Sealant leaves its cartridge when a disc on the gun's push rod presses on the cartridge's own plastic piston.

- Rod: a 6.4 mm shoulder, with a 5 mm spigot that stands 3.9 mm ahead of it. The disc seats on the shoulder and stays on for good.
- Cartridge: 46 mm bore; it may lie 1.5 mm off the rod's axis.
- Room: at most 10 mm ahead of the shoulder, so that a cartridge can still be swung in.
- Drawn back, the disc stops against a flat boss, 12.5 mm across, round the rod.
- Push: up to 1,500 N.
- The spigot must not touch the piston.
- Damp sites, sealant residue.
- 200,000 a year.

I dish the disc so that its rim, not the spigot, meets the piston. It is 40 mm across, which leaves 3 mm all round in the bore, twice the possible offset. It is 7 mm deep, so the rim stands 3 mm beyond the spigot even before this is riveted over.

The material is 1.5 mm S355, blanked, drawn, trimmed, pierced and zinc plated. The wall slopes at 45° with generous radii, which suits a single draw. The 5.1 mm hole fits the spigot.

The flat ring at the rim runs from about 30 to 40 mm and spreads the push over some 530 mm².

The flat middle is the loaded spot. Taken as a solid plate held at its 13 mm edge, it sees 1,500 × 1.3 / 4π × ln(6.6 / 3.2) = 112 N·mm per mm, about 300 MPa against 355. The hole and any give in the slope add to that, so it is to be tested.

The part in CadQuery (millimetres):

```python
"""Plunger disc."""

from math import atan, tan
import cadquery as cq

SPIGOT_D = 5
DISC_D, DISC_T, DISC_DEPTH, DISH_TOP_D, DISH_FOOT_D, DISH_R = 40, 1.5, 7, 17, 28, 3
RIVET_PLAY = 0.1


def outline(corners):
    """A sketch from corners (x, y) or (x, y, radius)."""
    points = [c[:2] for c in corners]
    sketch = cq.Sketch().polygon(points + points[:1])
    for x, y, r in (c for c in corners if len(c) > 2):
        sketch.reset().vertices(cq.selectors.NearestToPointSelector((x, y, 0))).fillet(r)
    return sketch.reset()


def dish_line(inner, reach):
    """The disc's outer or inner face as (r, z, radius), out to that reach. The rod's shoulder lies at z = 0."""
    rise, t = DISC_DEPTH - DISC_T, DISC_T * inner
    shift = t * tan(atan(2 * rise / (DISH_FOOT_D - DISH_TOP_D)) / 2)
    return [(0, t), (DISH_TOP_D / 2 - shift, t, DISH_R + DISC_T - t), (DISH_FOOT_D / 2 - shift, rise + t, DISH_R + t), (reach, rise + t)]


plunger = (
    cq.Workplane("XZ")
    .placeSketch(outline(dish_line(False, DISC_D / 2) + dish_line(True, DISC_D / 2)[::-1]))
    .revolve(360, (0, 0, 0), (0, 1, 0))
    .faces("<Z")
    .workplane(origin=(0, 0, 0))
    .hole(SPIGOT_D + RIVET_PLAY)
)

result = plunger
```
